This screw clamps equipment ears to 10-32 UNF-2B rack threads, through a soft steel cup and a 0.8 mm nylon washer that grips its thread crests directly below the cup. Heights are from the cup's foot, up toward the driver: the bore is 5.1 mm; a 7.0 mm socket runs from 1.0 to 2.3 mm; an 82 degree seat widens from there to 8.3 mm at 3.1 mm; above that the cup is open to 9.4 mm. Full thread must reach 13.8 mm below the foot, the tip may reach 17.3 mm below, and the top may stand 6.2 mm above. Fingers on the cup must turn the screw with 0.3 N m. A No. 2 type H driver applies up to 3.1 N m, giving 2,800 N of tension, over 20 refits. It must break above 5.3 kN, be black, and suit dry rooms; 2,000,000 are needed a year.

Tension on the 12.9 mm² stress area is 217 MPa, and the driver wears the recess at each refit, so I use 23MnB4 steel, headed, rolled, hardened to about 800 MPa and blackened. The thread then breaks at about 10.3 kN.

The length is 19.05 mm from tip to cone top, which puts the tip 15.8 mm below the cup's foot. Thread runs up to the foot, so the washer always has crests to grip. Above it a 4.25 mm neck, at the blank's diameter, gives the rolling dies room, with a 0.5 mm fillet under the collar.

The collar is 7.1 mm over a straight knurl, 0.1 mm more than the socket, and bites into the soft cup. It ends 0.2 mm above the socket's floor, so the 82 degree cone seats and carries the clamp. The 8.6 mm head clears the cup's opening by 0.4 mm all round. A chamfer to 3.8 mm at the tip finds the rail's thread.

The part in CadQuery (millimetres):

```python
"""Screw."""

from math import radians, sqrt, tan
import cadquery as cq

THREAD_D = 4.826  # nominal; the rolled crests are 4.65 to 4.80, and the helix is drawn plain
LENGTH = 19.05  # from the tip to the top of the head's cone
THREAD_LENGTH = 15.8  # runs right through the washer
TIP_D = 3.8
NECK_D = 4.25  # the blank, at the class 2A pitch diameter, left between thread and head
NECK_R = 0.5
HEAD_D = 8.6
CONE_ANGLE = 82  # of head and seat
RIM_H = 0.5
RIM_R = 0.4
CROWN_H = 1.1
COLLAR_D = 7.1  # over a straight knurl, which bites into the cup so that fingers on the cup turn the screw
COLLAR_Z = 17  # 1.5 pitches beyond the thread
COLLAR_R = 0.2  # leads the knurl in
# Cross recess: type H No. 2, with the letters of ISO 4757
RECESS_SPAN = 4.8  # m, at the mouth
FLOOR_D = 2.29  # g, where the wings' ends meet the point
WING_W = 0.74  # f, at that level and at its upper limit
FLANK_R = 0.5  # leaves the core b, 1.46 across at that level
WING_ANGLE = 26.5  # of the wings' ends to the axis
FLANK_ANGLE = 4  # of the wings' sides, so that the flutes between them lean 5.65
POINT_ANGLE = 28  # of the conical floor
SLOPE = tan(radians(CONE_ANGLE / 2))
TOP_Z = LENGTH + RIM_H + CROWN_H
MOUTH_Z = TOP_Z - CROWN_H * (RECESS_SPAN / HEAD_D) ** 2  # where the wings' ends meet the crown
FLOOR_Z = MOUTH_Z - (RECESS_SPAN - FLOOR_D) / 2 / tan(radians(WING_ANGLE))
POINT_Z = FLOOR_Z - FLOOR_D / 2 * tan(radians(POINT_ANGLE))


def cone_z(d):
    """Height above the tip at which the head's cone has this diameter."""
    return LENGTH - (HEAD_D - d) / 2 / SLOPE


def corners(body, d):
    """The round edges of a turned body that have this diameter, lowest first."""
    return (
        body.edges("%CIRCLE")
        .filter(lambda e: abs(2 * e.radius() - d) < 1e-6)
        .sort(lambda e: e.Center().z)
    )


def blank():
    """The screw without its recess, with thread and knurl plain at their major diameters."""
    chamfer_h = (THREAD_D - TIP_D) / 2
    crown_r = ((HEAD_D / 2) ** 2 + CROWN_H**2) / (2 * CROWN_H)
    crown_mid = (HEAD_D / 4, TOP_Z - crown_r + sqrt(crown_r**2 - (HEAD_D / 4) ** 2))
    body = (
        cq.Workplane("XZ")
        .polyline([
            (0, 0),
            (TIP_D / 2, 0),
            (THREAD_D / 2, chamfer_h),
            (THREAD_D / 2, THREAD_LENGTH),
            (NECK_D / 2, THREAD_LENGTH),
            (NECK_D / 2, COLLAR_Z),
            (COLLAR_D / 2, COLLAR_Z),
            (COLLAR_D / 2, cone_z(COLLAR_D)),
            (HEAD_D / 2, LENGTH),
            (HEAD_D / 2, LENGTH + RIM_H),
        ])
        .threePointArc(crown_mid, (0, TOP_Z))
        .close()
        .revolve(360, (0, 0), (0, 1))
    )
    body = corners(body, HEAD_D).fillet(RIM_R)
    body = corners(body, NECK_D)[-1].fillet(NECK_R)
    return corners(body, COLLAR_D)[0].fillet(COLLAR_R)


def cross_section(z):
    """Four overlong wings, as wide as they are at this height, joined by rounded flanks."""
    width = WING_W + 2 * (z - FLOOR_Z) * tan(radians(FLANK_ANGLE))
    return (
        cq.Sketch()
        .rect(HEAD_D, width)
        .rect(width, HEAD_D)
        .clean()
        .vertices(cq.selectors.BoxSelector((-width, -width, -1), (width, width, 1)))
        .fillet(FLANK_R)
        .reset()
        .moved(cq.Location((0, 0, z)))
    )


def recess():
    """The driver's room: a cross that narrows downward, within the cone of the wings' ends and the point."""
    top_r = FLOOR_D / 2 + (TOP_Z - FLOOR_Z) * tan(radians(WING_ANGLE))
    cone = (
        cq.Workplane("XZ")
        .polyline([(0, POINT_Z), (FLOOR_D / 2, FLOOR_Z), (top_r, TOP_Z), (0, TOP_Z)])
        .close()
        .revolve(360, (0, 0), (0, 1))
    )
    return (
        cq.Workplane("XY")
        .placeSketch(cross_section(POINT_Z), cross_section(TOP_Z))
        .loft(ruled=True)
        .intersect(cone)
    )


result = blank().cut(recess())
```
